Beside the end door of a machine's overhead cabinet there is a fixed panel that holds the main switch. Measure from the cabinet's left edge and lower edge, looking at its face.

- Covers from the corner post to a door seam 275 mm in; the cabinet is 440 mm high, and its lower edge is 1910 mm above the ground.
- The outer face stands 20 mm in front of the cabinet's frame, level with the door.
- A 50 mm corner post stands behind the left edge. The cabinet floor, a 5 mm plate, runs along the lower edge, flush with the post's front.
- The main switch is a 22 mm centre-mount type at 105 mm in and 140 mm up. Its plate is 66 mm square, and the block behind is 48 wide and 70 deep. The machine has a US plug, NEMA L6-20.
- A rating plate, 100 × 56 mm, is glued to the face at 95 mm in and 45 mm up.
- Two hinges beside the seam, about 90 and 350 mm up, carry a 3.5 kg door.
- Wiped with alcohol. 25 a year.

A shallow pan suits this: the folded edges both stiffen the sheet and set it 20 mm off the frame, so no spacers are needed. It is 1.5 mm 304, laser-cut and folded on four sides, with the flanges cut back 5 mm at each corner so that the bends don't collide.

The face is 266 × 439 mm, which leaves 2 mm to the door seam. The flanges are welded to the post and the cabinet floor. The hinges are welded to the face next to a folded edge, where it is stiffest.

The only opening is the standard 22.5 mm hole for the switch. At 105 mm in, the block behind it clears the corner post by 31 mm.

The hole is 75 mm up, not the brief's 140. At 140 mm up the switch would be 2050 mm above the ground, 50 mm over the 2.0 m that the US electrical code allows; at 75 it is at 1985 mm, 15 mm under the limit. The switch's plate then reaches from 42 to 108 mm up and would run into the rating plate, whose top edge is at 73. So the rating plate's designer is asked to move it from below the switch to above it, with its middle 170 mm up, which leaves 34 mm between the two plates. Where IEC 60204-1 applies the limit is 1.9 m, which no place on this panel meets, so there the switch must go lower on the machine.

The model, in FreeCAD:

```python
"""Isolator panel.

The origin is the middle of the outer face; seen from the front, x runs to the right, y down and z into the cabinet.
ISOLATOR, FRAME_TOP and HEIGHT are the machine's own measures: across from its middle, and up from the ground.
"""

import FreeCAD as App
import Part
from FreeCAD import Vector

HEIGHT = 2350
FRAME_TOP = 1910
PANEL_T = 1.5
PANEL_DEPTH = 20
PANEL_H = 439
PANEL_GAP = 4
PANEL_Z = (FRAME_TOP + HEIGHT) / 2
END_SEAM_X, END_PANEL_W = 275, 266
ISOLATOR = (-445, 1985)  # the US electrical code allows the switch's grip no higher than 2000
Z = Vector(0, 0, 1)


def rounded_block(width, length, height, z, radius):
    """A block centred on the z axis, with its two lower edges along y rounded."""
    block = Part.makeBox(width, length, height, Vector(-width / 2, -length / 2, z))
    edges = [e for e in block.Edges if abs(e.CenterOfMass.z - z) < 1e-5 and abs(e.CenterOfMass.y) < 1e-5]
    return block.makeFillet(radius, edges)


def folded(width, depth, thick, radius, length):
    """Bent sheet: a channel along y, open at the top, and each corner has this inside radius."""
    outside = rounded_block(width, length, depth, 0, radius + thick)
    inside = rounded_block(width - 2 * thick, length, depth, thick, radius)
    return outside.cut(inside)


def pan(width, height, depth, thick=PANEL_T):
    """A sheet on z = 0 with four flanges folded up, and a relief at each corner."""
    relief = 2 * thick + 2
    sides = folded(width, depth, thick, thick, height - 2 * relief)
    ends = folded(height, depth, thick, thick, width - 2 * relief).rotated(Vector(0, 0, 0), Z, 90)
    return sides.fuse(ends).removeSplitter()


END_PANEL_X = END_SEAM_X + PANEL_GAP / 2 + END_PANEL_W / 2

panel = pan(END_PANEL_W, PANEL_H, PANEL_DEPTH)
hole = Part.makeCylinder(22.5 / 2, PANEL_T, Vector(ISOLATOR[0] + END_PANEL_X, PANEL_Z - ISOLATOR[1], 0), Z)  # IEC 60947 22.5 mm panel hole

result = panel.cut(hole)
Part.show(result)
```
